A caster fork of printed nylon swivels on a steel stem. Tightening the stem's nut must not squeeze the nylon, yet the fork has to sit firmly. This part sees to both.

Heights are from the top of the fork's crown.
- Crown: 16 mm thick, round and 40 mm across on top, with a 16.2 mm hole.
- Stem: 11.98 mm, with a hexagon head 24 mm across flats that bears under the crown.
- Above: a 12 × 28 × 8 ball bearing whose lower face is at +4 mm. Its inner ring is about 17 mm outside and turns with the stem. The fixed head tube, 38 mm outside, ends at the same height.
- Nut pull: about 5 kN.
- Wheel load: 380 N in shocks, 50 mm behind the stem.
- Damp grass and dust.
- Quantity: 2 a year.

Under the stem's head only about 290 mm² of nylon would bear the nut's 5 kN. That is 17 MPa for good, and nylon creeps. The pull needs a metal path from head to bearing.

I turn a collar in stainless 303, which needs no coating in the wet. Its 16 mm spigot is as long as the crown is thick, so the stem's head meets metal. With a 12.1 mm bore the spigot has 86 mm² and sees 58 MPa.

A flange 40 mm across and 3 mm thick covers the whole top of the crown. It spreads the wheel's load and steadies the fork against the 19 N m from its trail. Above it a 17 mm boss, 1 mm high, touches only the bearing's inner ring. That millimetre keeps the turning flange off the outer ring and head tube.

The model, in build123d:

```python
"""Stem collar. Origin at the spigot's lower end, 16 mm under the top of the crown, with z up. FORK_TOP and HEAD_Z are heights above the ground."""

from build123d import *

FORK_TOP, CROWN = 223, 16
HEAD_Z = 227
STEM_COLLAR, COLLAR_BORE = [(16, CROWN), (40, CROWN + 3), (17, CROWN + HEAD_Z - FORK_TOP)], 12.1  # its spigot takes the nut's pull past the nylon crown


def outline(steps, edge=0.5, inside=False):
    """The (radius, z) corners of a turned outline, with its outer corners chamfered."""
    way, points, start = -1 if inside else 1, [], 0
    for k, (d, end) in enumerate(steps):
        drops = [way * (d - steps[i][0]) / 2 if 0 <= i < len(steps) else 9 for i in (k - 1, k + 1)]
        a, b = (min(edge, drop * 0.4, (end - start) * 0.3) if drop > 0.2 else 0 for drop in drops)
        points += [(d / 2 - way * a, start)] * bool(a) + [(d / 2, start + a), (d / 2, end - b)] + [(d / 2 - way * b, end)] * bool(b)
        start = end
    return points


def turned(steps, bore=None, edge=0.5):
    """A solid of revolution about z. bore: one diameter, or steps."""
    length = steps[-1][1]
    inner = outline(bore if isinstance(bore, list) else [(bore, length)], edge, True) if bore else [(0, 0), (0, length)]
    with BuildPart() as piece:
        with BuildSketch(Plane.XZ):
            Polygon(*inner[::-1], *outline(steps, edge), align=None)
        revolve(axis=Axis.Z)
    return piece.part


with BuildPart() as collar:
    add(turned(STEM_COLLAR, COLLAR_BORE))

result = collar.part
```
